Ground runner for a camera drone, one under each of its two legs.

- The leg's fitting holds the runner at mid-length, in a bonded seat of 17.2 mm bore and 31 mm length.
- A rubber foot is pushed 32 mm onto each end. Its bore is 16.4 mm and stretches; it touches the ground from 10 to 25 mm from its open end.
- The aircraft's centre of mass is at most 400 mm above the ground, midway between the feet. It must stand on a 25° slope, nose up or down.
- Load: 50 N upward at each foot in a hard landing.
- Overall length with feet: no more than 560 mm. Each foot adds 6 mm beyond the runner's end.
- Grass, grit and damp. Keep it light.
- 6,000 a year.

Standing on 25° needs ground contact 400 × tan 25° = 187 mm from the middle. I make the runner 490 mm long, so contact reaches 245 - 32 + 25 = 238 mm, good for about 30°. With its feet it measures 502 mm.

It is a plain tube with nothing to machine, so it is sawn from phenolic laminate tube, which is light and does not rust. The outside is 17 mm: 0.2 mm of play for adhesive in the seat, and 0.6 mm of stretch for the rubber feet.

The wall is 2 mm. Bending is greatest at the edge of the seat. A 1 mm wall would suit a level landing: 50 N × 215 mm / 190 mm³ = 57 MPa. But if one foot takes the whole leg's load, as it can on a slope, the stress there doubles to 113 MPa and the tube may break: such laminate bears some 80 to 100 MPa. With 2 mm it is 100 N × 215 mm / 317 mm³ = 68 MPa, for about 30 g more.

The model, in FreeCAD:

```python
"""The runner, drawn along z from one end; its middle is at z = 245."""

import FreeCAD as App
import Part
from FreeCAD import Vector

SKID_WALL = 2  # bears the whole leg's load on one foot
SKID_D = 17
SKID_L = 490

d = SKID_D
wall = SKID_WALL
length = SKID_L

outer = Part.makeCylinder(d / 2, length)
inner = Part.makeCylinder(d / 2 - wall, length)

result = outer.cut(inner)
Part.show(result)
```
